- Carries the two bearings on which a robot's sensor head turns.
- Datum: the top of a round aluminium plate, 15 mm thick, with a central hole of 82.6 mm.
- Two 6008 bearings, 40 × 68 × 15 mm, sit on a shaft with a 6 mm spacer between them. The lower one begins 10 mm below the datum.
- A retaining cap with a seal is screwed on top. Its spigot is 67.9 mm in diameter and 1.8 mm long. The head's frame turns at 41 mm, and cap and seal need 12 mm below it.
- A belt wheel runs from 16 mm below the datum downward.
- Rubber stops on the plate leave a radius of 68 mm free.
- Worst load: 127 N sideways, 316 mm above the datum.
- Slow swivelling, 60 a year.

The side push tips the head about the bearings, whose centres are only 21 mm apart. The upper one gets 127 × 318.5 / 21 = 1,930 N, well within a 6008. What counts is that both seats are coaxial, so the part is turned from 6061 bar with both seats bored in one chucking.

The bore is 67.98 mm, a light press on the outer rings. A lip of 62 mm at its foot carries the lower ring. To keep the unit low, the body sinks through the plate: its 82 mm spigot ends flush with the plate's underside, 1 mm above the belt wheel.

A flange 108 mm across and 8 mm thick takes four M5 screws on a 97 mm circle, inside the stops. The body ends at 28 mm, so the cap's spigot stays 0.2 mm off the upper ring. The rim is 86 mm across, which leaves 2.5 mm on both sides of three M4 threads for the cap.

CAD program (build123d, mm):

```python
"""Pan housing."""

import math
from collections import namedtuple
from build123d import *

DISC_H = 15
PAN_BEARING_AT = (-10, 11)
PAN_HOUSING_TOP = 28
CLEARANCE = {3: 3.4, 4: 4.5, 5: 5.5, 6: 6.6, 8: 9}
PITCH = {3: 0.5, 4: 0.7, 5: 0.8, 6: 1, 8: 1.25, 12: 1}


def circle(d, count, start=0):
    return [(d / 2 * math.cos(a), d / 2 * math.sin(a)) for a in (math.radians(start + 360 * k / count) for k in range(count))]


PAN_BOLTS = circle(97, 4, 45)
RETAINER_BOLTS = circle(77, 3, 90)
Holes = namedtuple("Holes", "plane spots d depth thread blind ream sink", defaults=(0, False, False, 0))


def clear(plane, spots, m, depth, sink=0):
    return Holes(plane, spots, CLEARANCE[m], depth, sink=sink)


def tapped(plane, spots, m, depth, blind=True):
    return Holes(plane, spots, round(m - PITCH[m] + 0.01, 1), depth + 3 * PITCH[m] if blind else depth, (m, depth), blind)


def top(z):
    return Plane.XY.offset(z)


def drill(*rows):
    for row in rows:
        r, point = row.d / 2, row.d / 2 / math.tan(math.radians(59)) * row.blind
        mouth = [(row.thread[0] / 2, 1), (row.thread[0] / 2, -row.thread[1])] if row.thread else [(r, 1)]
        if row.sink:
            mouth = [(row.sink / 2, 1), (row.sink / 2, 0), (r, r - row.sink / 2)]
        step = [(r, -row.thread[1])] if row.thread else []
        foot = [*step, (r, -row.depth)] if row.blind else [(mouth[-1][0], -row.depth - 0.01)]
        cutter = Solid.revolve(Face(Wire.make_polygon([(x, 0, z) for x, z in [(0, 1), *mouth, *foot, (0, foot[-1][1] - point)]])), 360, Axis.Z)
        add([row.plane.location * Pos(x, y) * cutter for x, y in row.spots], mode=Mode.SUBTRACT)


def stepped(start, outside, inside=(), edge=0.5):
    """Half section (r, z) of a turned piece from its steps (diameter, z where it ends); each outer corner has a lead-in chamfer."""
    def stairs(steps):
        return [p for (d, z), z0 in zip(steps, [start, *(z for _, z in steps)]) for p in (Vector(d / 2, z0), Vector(d / 2, z))]
    points, section = stairs(outside) + stairs(inside or [(0, outside[-1][1])])[::-1], []
    for a, p, b in zip(points[-1:] + points, points, points[1:] + points[:1]):
        if p.X and (p - a).cross(b - p).Z > 0 and min((p - a).length, (b - p).length) > 2 * edge > 0:
            section += [p + (a - p).normalized() * edge, p + (b - p).normalized() * edge]
        else:
            section.append(p)
    return [(round(p.X, 4), round(p.Y, 4)) for p in section]


def outline(points, plane=Plane.XZ):
    with BuildSketch(plane) as sketch:
        with BuildLine():
            Polyline(*points, close=True)
        make_face()
    return sketch.sketch


def turned(section, *holes):
    with BuildPart() as piece:
        revolve(outline(section), Axis.Z)
        drill(*holes)
    return piece.part


PAN_HOUSING_SECTION = stepped(-DISC_H, [(82, 0), (108, 8), (86, PAN_HOUSING_TOP)], [(62, PAN_BEARING_AT[0]), (67.98, PAN_HOUSING_TOP)])  # seat for two 6008
PAN_HOUSING_HOLES = [clear(top(8), PAN_BOLTS, 5, 8), tapped(top(PAN_HOUSING_TOP), RETAINER_BOLTS, 4, 10)]

result = turned(PAN_HOUSING_SECTION, *PAN_HOUSING_HOLES)
```
